Joins a vacuum gripper to a robot wrist and brings in its air and signals.

- Datum: wrist axis, underside z = 0; x forward, mm.
- Wrist above: ISO 9409-1-50-4-M6, four M6 bolts on a 50 circle at 45°, 6 pin at (25, 0), 31.5 recess.
- Module below: round nose of radius 37.5, flat rear at x = −37.75. Its open vacuum grooves, within radius 21, need a flat lid.
- Air: G1/8 hose fitting and press-in screen at the rear, y = −18; 7 bar. It passes down inside a 7 mm O-ring centred at (−27, −18).
- Signals: M12 × 1 panel plug at the rear, y = 17.5; eight wires go down to a trough along y = 15, which ends at x = −22.5.
- Fastening points: M4 screws from below at (9, ±23), (−30, −7.5); M3 from above at radius 32, 70° and −57.5°; 3 mm dowels at (−21, 26), (0, −32).
- Height up to 22 without the centring boss. 1,000 a year.

The M12 plug sets the thickness: at mid-height of an 18 mm plate it has 3 mm of metal above and below. The plate is milled from aluminium 6061-T6 and anodised black, with a 31.48 mm boss for the wrist's recess.

Both connections enter the flat rear edge, 35.5 mm apart. The plug's bore ends flat at 14 mm and opens into a 14 × 6 mm slot from below, wide enough to draw all eight wires through on the bench.

The air port is tapped 9 mm deep and ends at 10.4 mm in a shoulder for the screen, with a 7.5 mm room behind it. The 3 mm drop can't stand in the middle of the O-ring, where it would cut that shoulder. Moved 2 mm forward, it leaves 0.85 mm of metal and opens right at the ring's inner edge, inside the line where the ring seals.

The M3 heads are sunk 4 mm, below the wrist face. The M4 threads are 11 mm deep.

The model, in build123d:

```python
"""Flange plate."""

from math import cos, radians, sin, tan
from build123d import *

def polar(r, angle):
    return r * cos(radians(angle)), r * sin(radians(angle))


MODULE_H = 25
FLANGE_T = 18
BOSS_H = 5
MID = MODULE_H / 2
FLANGE_R = 37.75
BACK = FLANGE_R  # wrist axis to the flat rear face
THREAD = {"M1.6": (1.6, 0.35, 1.25), "M2.5": (2.5, 0.45, 2.05), "M3": (3, 0.5, 2.5), "M4": (4, 0.7, 3.3), "M12x1": (12, 1, 11),
          "M15x1": (15, 1, 14), "G1/8": (9.73, 0.907, 8.8), "G1/4": (13.16, 1.337, 11.8)}
DRILL_POINT = 140
LEAD = 0.3  # lead-in at the mouths of holes
WRIST_R, WRIST_HOLE, WRIST_PIN_HOLE, BOSS_D = 25, 6.4, 6, 31.48
WRIST_BOLTS = [polar(WRIST_R, 45 + 90 * k) for k in range(4)]
WRIST_PIN = (WRIST_R, 0)
FLANGE_EDGE, BOSS_EDGE, FLANGE_HOLE_EDGE = 1, 0.8, 1
FLANGE_SCREWS = [polar(32, a) for a in (70, -57.5)]
FLANGE_SCREW_HOLE = 3.4
FLANGE_SINK_D = 6
FLANGE_SINK = 4
STACK_SCREWS = [(9, 23), (9, -23), (-30, -7.5)]  # from below, through plate and module into the flange plate
STACK_TAP = 11
DOWELS = [(-21, 26), (0, -32)]  # clock the flange plate on the module
DOWEL_SLIP = 3.05
DOWEL_DEPTH = 5
PLUG_Y, PLUG_TAP, PLUG_BORE = 17.5, 8, 14
WIRE_X, WIRE_SLOT, WIRE_SLOT_DEPTH = -25.5, (14, 6), 11
PORT_ROOM_D = 7.5
PORT_ROOM_DEPTH = 14.5
INLET_Y, DROP_X, DROP_D = -18, -25, 3
INLET_TAP, INLET_DEPTH = 9, 10.4  # cut with a bottoming tap: the screen's shoulder stays clear of the drop
MINI = (Align.CENTER, Align.CENTER, Align.MIN)


def section(points):
    """A half section (radius, z), to be revolved about z."""
    with BuildSketch(Plane.XZ) as half:
        with BuildLine():
            Polyline(*points, close=True)
        make_face()
    return half.sketch


def point_of(d):
    return d / 2 / tan(radians(DRILL_POINT / 2))


def drilled(d, depth, flat=False, lead=0):
    """A hole from z = 0 down, with the drill's point unless flat."""
    mouth = [(0, 0), (d / 2 + lead, 0), (d / 2, -lead)] if lead else [(0, 0), (d / 2, 0)]
    with BuildPart() as tool:
        revolve(section([*mouth, (d / 2, -depth), (0, -depth - (0 if flat else point_of(d)))]), Axis.Z)
    return tool.part


def core_depth(size, depth):
    return round(depth + 1.6 * THREAD[size][1], 1)


def tapped(size, depth, floor=None):
    """A blind thread from z = 0 down; with floor, its core hole ends flat there."""
    major, _, core = THREAD[size]
    end = floor or core_depth(size, depth)
    with BuildPart() as tool:
        revolve(section([(0, 0), (major / 2, 0), (major / 2, -depth), (core / 2, -depth), (core / 2, -end), (0, -end - (0 if floor else point_of(core)))]), Axis.Z)
    return tool.part


def up(points, z):
    return [Location((x, y, z)) for x, y in points]


def down(points, z):
    return [Location((x, y, z), (180, 0, 0)) for x, y in points]


def rear(points, z=MID, x=-BACK):
    """Places on a face that looks toward -x."""
    return [Plane((x, y, z + v), x_dir=(0, -1, 0), z_dir=(-1, 0, 0)).location for y, v in points]


def dee(r):
    with BuildSketch() as outline:
        with BuildLine():
            Polyline((0, r), (-BACK, r), (-BACK, -r), (0, -r))
            ThreePointArc((0, -r), (r, 0), (0, r))
        make_face()
    return outline.sketch


with BuildPart() as plate:
    extrude(dee(FLANGE_R), FLANGE_T)
    chamfer(plate.edges().group_by(Axis.Z)[-1], FLANGE_EDGE)
    Cylinder(BOSS_D / 2, FLANGE_T + BOSS_H, align=MINI)
    chamfer(plate.edges().group_by(Axis.Z)[-1], BOSS_EDGE)
    for places, tool in (
            (up(WRIST_BOLTS, FLANGE_T), drilled(WRIST_HOLE, FLANGE_T, lead=FLANGE_HOLE_EDGE)),
            (up([WRIST_PIN], FLANGE_T), drilled(WRIST_PIN_HOLE, FLANGE_T, lead=FLANGE_HOLE_EDGE)),
            (up(FLANGE_SCREWS, FLANGE_T), drilled(FLANGE_SCREW_HOLE, FLANGE_T)),
            (up(FLANGE_SCREWS, FLANGE_T), drilled(FLANGE_SINK_D, FLANGE_SINK, flat=True, lead=FLANGE_HOLE_EDGE)),
            (down(STACK_SCREWS, 0), tapped("M4", STACK_TAP)),
            (down(DOWELS, 0), drilled(DOWEL_SLIP, DOWEL_DEPTH, lead=LEAD)),
            (rear([(PLUG_Y, 0)], FLANGE_T / 2), tapped("M12x1", PLUG_TAP, PLUG_BORE)),
            (rear([(INLET_Y, 0)], FLANGE_T / 2), tapped("G1/8", INLET_TAP, INLET_DEPTH)),
            (rear([(INLET_Y, 0)], FLANGE_T / 2), drilled(PORT_ROOM_D, PORT_ROOM_DEPTH, flat=True)),
            (down([(DROP_X, INLET_Y)], 0), drilled(DROP_D, FLANGE_T / 2))):
        with Locations(*places):
            add(tool, mode=Mode.SUBTRACT)
    with BuildSketch():
        with Locations((WIRE_X, PLUG_Y)):
            SlotOverall(*WIRE_SLOT, rotation=90)
    extrude(amount=WIRE_SLOT_DEPTH, mode=Mode.SUBTRACT)

result = plate.part
```
